On a spraying drone, this part ties the tops of a left and a right arm root together, 46 mm above the deck, and carries light electronics and four cover posts. Measured from the aircraft's centreline and its middle, M4 screws enter each root at (73, 160), (95, 168), (62, 191) and (91, 201) mm, a cross brace at (47, 190), and posts at (64, 243) and (78, 134), all mirrored on the other side; side frames stand 97 mm out as far as 159 mm from the middle, and a battery plug ends at 118 mm. Each arm pushes inward with 1.3 kN at full thrust, outdoors, and 3,000 are needed a year.

The part is a flat strut between two roots, so I cut it from 2 mm 6061 sheet by laser, then tumble and anodise it. All fourteen holes are 4.5 mm, and the root screws clamp the plate by friction.

The outline follows the neighbours. It starts at 122 mm, 4 mm clear of the battery plug. It stays within 96 mm each side until it has passed the side frame, then steps out to 100 mm to reach the outermost root screw.

Windows take out mass between the load paths. On the centreline, strips of 28, 20 and 12 mm remain, which is 120 mm² of metal. The 1.3 kN gives 11 MPa there. Only the screws keep the sheet from bowing up or down, and beside the front strip, the widest, the nearest root screws are 146 mm apart. With hinged ends, 2 mm sheet of that length buckles at about 11 MPa, which would leave no margin. But four screws, spread over 33 mm, clamp the sheet flat on each root, and with its ends kept from tilting it buckles at up to four times that, about 43 MPa. So it holds at 11 MPa, and the cross brace's screws, 94 mm apart, add to the margin. The material left between the windows also gives the electronics a flat seat.

CAD program (FreeCAD, mm):

```python
"""Top plate."""

import math
import FreeCAD as App
import Part
from FreeCAD import Vector

MOTOR_X, MOTOR_Y, ARM_Z, ARM_L, SWEEP = 586, 364, 407, 506, 20
ROOT_X = MOTOR_X - ARM_L * math.cos(math.radians(SWEEP))
ROOT_Y = MOTOR_Y - ARM_L * math.sin(math.radians(SWEEP))
CORNERS = [(-1, -1), (1, -1), (1, 1), (-1, 1)]  # front right, front left, rear left, rear right
CLEAR = {3: 3.4, 4: 4.5, 5: 5.5}
DECK_T = 2
TOP_X, TOP_Y0, TOP_Y1 = 96, 122, 252
FRAME_Y = 159
BRACE_X = 47
BRACE_Y = 190
RAIL_X = 64
RAIL_POSTS = (148, 243)
COVER_POSTS = [(i * x, y) for x, y in ((RAIL_X, RAIL_POSTS[1]), (78, 134)) for i in (-1, 1)]
SLEEVE_W = 42
ROOT_END = -46
ROOT_BOSS = 9
ROOT_SCREWS = [(u, s * (SLEEVE_W - ROOT_BOSS) / 2) for u, s in ((ROOT_END, -1), (-22, -1), (ROOT_END, 1), (-15, 1))]


def disc(d, z0, z1, at=((0, 0),)):
    return [Part.makeCylinder(d / 2, z1 - z0, Vector(x, y, z0)) for x, y in at]


def outline(points, z, r):
    corners = [Vector(x, y, z[0]) for x, y in points]
    height = z[1] - z[0]
    solid = Part.Face(Part.makePolygon(corners + corners[:1])).extrude(Vector(0, 0, height))
    return solid.makeFillet(r, [e for e in solid.Edges if e.BoundBox.ZLength > height / 2])


def pad(x, y, z, r):
    return outline([(x[0], y[0]), (x[1], y[0]), (x[1], y[1]), (x[0], y[1])], z, r)


def both(a):
    return -a, a


def both_sides(points):
    return points + [(-x, y) for x, y in reversed(points)]


def arm(k):
    i, j = CORNERS[k]
    return App.Placement(Vector(i * ROOT_X, j * ROOT_Y, ARM_Z), App.Rotation(Vector(0, 0, 1), 90 - i * 90 + i * j * SWEEP))


def hand(k):
    """+1 for the arms that fold, and the rotors that turn, anticlockwise seen from above."""
    return CORNERS[k][0] * CORNERS[k][1]


def handed(k):
    """Root, sleeve and latch are the same on all arms, and are turned over on two of them."""
    return arm(k) * App.Placement(Vector(0, 0, 0), App.Rotation(Vector(1, 0, 0), 90 - 90 * hand(k)))


def point(place, x=0, y=0, z=0):
    return tuple(place.multVec(Vector(x, y, z)))


PLATE_SCREWS = [point(handed(k), u, v)[:2] for k in range(4) for u, v in ROOT_SCREWS] + [(i * BRACE_X, j * BRACE_Y) for i, j in CORNERS]
TOP_SCREWS = [(x, y) for x, y in PLATE_SCREWS if y > 0]

half = [(TOP_X - 10, TOP_Y0), (TOP_X, TOP_Y0 + 14), (TOP_X, FRAME_Y + 1), (TOP_X + 4, FRAME_Y + 5), (TOP_X + 4, 206), (RAIL_X + 10, TOP_Y1)]
plate = outline(both_sides(half), (0, DECK_T), 4)
cuts = [
    pad(both(28), (150, BRACE_Y - 10), (0, DECK_T), 8),
    pad(both(22), (BRACE_Y + 10, 240), (0, DECK_T), 8),
]
for i in (-1, 1):
    cuts.append(pad(sorted((i * 30, i * 56)), (BRACE_Y + 10, 240), (0, DECK_T), 8))
    cuts.append(pad(sorted((i * 62, i * 82)), (BRACE_Y + 14, 228), (0, DECK_T), 8))
cuts += disc(CLEAR[4], 0, DECK_T, TOP_SCREWS + COVER_POSTS)

result = plate.cut(cuts)
Part.show(result)
```
